A toy robot's boot hangs and swings on this part, below the thigh. Two go into each toy, so 200,000 a year.

Measured from the middle of the leg, to either side:

- The boot's plastic bearing spans 6.2 mm each way. It can be bored to suit, within a 5.5 mm boss.
- The thigh's two halves start at 6.5 mm. Their blind seats, in 5.6 mm posts, may go 11.5 mm deep in one half and 11.6 in the other, and lead in over the first 0.4 mm.
- Swing: 14.5° each way, 65 times a minute, greased.
- Worst load: 180 N across it, when a child pushes the foot.
- It must stay put without a fastener, and go in by hand press with either end first.
- Indoor use.

Treat it as a short beam. The boot spreads 180 N over 12.4 mm, and each seat carries from 6.9 to 11.1 mm. If they bear evenly, the seat's share acts at 9.0 mm, and the bending moment is 90 x (9.0 - 3.1) = 531 N mm.

At 2.5 mm diameter that gives 531 / 1.53 = 347 MPa. Drawn low-carbon steel yields at about 350, so plain C10C only just does without heat treatment. There is no margin before its surface yields, but a round pin gives way right through only at 1.7 times the moment that starts it. A 2.0 mm pin would see 676 MPa and bend. A thicker one would thin the plastic round it.

The length is 23 mm, so it bottoms in the 11.5 mm seat and leaves 0.1 mm in the other. Each seat then bears at about 90 / (2.5 x 4.2) = 8.6 MPa.

It is a plain cylinder with both ends chamfered 0.4 mm. It needs no head, because the blind seats trap it once the thigh is closed, and either end can go in first. A header cuts it from wire and points it at the rate this number needs.

CAD program (CadQuery, mm):

```python
"""Knee pin."""

import cadquery as cq

ROD_D = 2.5
ROD_POINT = 0.4
KNEE_PIN_L = 23

d = ROD_D
length = KNEE_PIN_L

wire = (
    cq.Workplane("XY")
    .circle(d / 2)
    .extrude(length / 2, both=True)
    .faces("<Z or >Z")
    .edges()
    .chamfer(ROD_POINT)
)

result = wire
```
